A wire feeder of about 4 kg stands on a robot's elbow, and if loose wire bridges its own insulation, its steel bracket carries the welding voltage, about 36 V. Design the layer that parts the bracket from the aluminium casting. The casting's flat pad is 68 mm long and 62 wide; the bracket's foot is 84 mm wide and overhangs the pad by 28 mm on one long side, where the crown of the casting's round skirt runs on about 2 mm below the pad's face, and by 110 mm at one short edge. Four M6 screws in insulating bushes 8 mm across pass through, on a rectangle of 40 by 22 mm, 14 mm from the pad's short edges and 12 mm from the long edge on the overhanging side. The joint must stay tight under vibration, in metal dust; 1,500 a year.

Rubber would insulate too, but it creeps under screws and lets a shaking feeder work loose. Phenolic laminate is stiff, and 4 mm of it leaves a gap that a thin layer of metal dust doesn't bridge at once.

The plate is 68 × 84 mm. It is as wide as the bracket's foot and runs on under the 28 mm overhang. That gains little: the casting's skirt lies only about 2 mm below the plate there, so the way round its edge is about 6 mm, and 4 mm once dust fills the gap. At the pad's other edges bracket and casting stay only 4 mm apart. Four 8.5 mm holes clear the bushes, which reach into them and keep the screws off the bracket's edges.

Flat and rectangular, it needs no tool of its own: it is sawn from strip and drilled in a jig. How well it insulates when coated with dust remains to be tested.

The part in CadQuery (millimetres):

```python
"""Feeder insulator.

The origin lies on the robot's elbow axis, which runs along y. The casting's pad has its face at z = 77,
its short edges at x = -46 and 22, and its long edge on the overhanging side at y = -22.
"""

import cadquery as cq

ELBOW_PAD = 77
FRAME_Y = 20
FRAME_T = 10
BRACKET_Y = -50
BRACKET_T = 4
BRACKET_BACK = FRAME_Y + FRAME_T
INSULATOR_X, INSULATOR_T, PAD_SCREWS = (-46, 22), 4, [(x, y) for x in (-32, 8) for y in (-10, 12)]  # a laminate plate parts the whole feeder from the arm
PAD_HOLE = 8.5

plate = (
    cq.Workplane("XY", origin=(0, 0, ELBOW_PAD))
    .moveTo(INSULATOR_X[0], BRACKET_Y)
    .rect(INSULATOR_X[1] - INSULATOR_X[0], BRACKET_BACK + BRACKET_T - BRACKET_Y, centered=False)
    .pushPoints(PAD_SCREWS)
    .circle(PAD_HOLE / 2)
    .extrude(INSULATOR_T)
)

result = plate
```
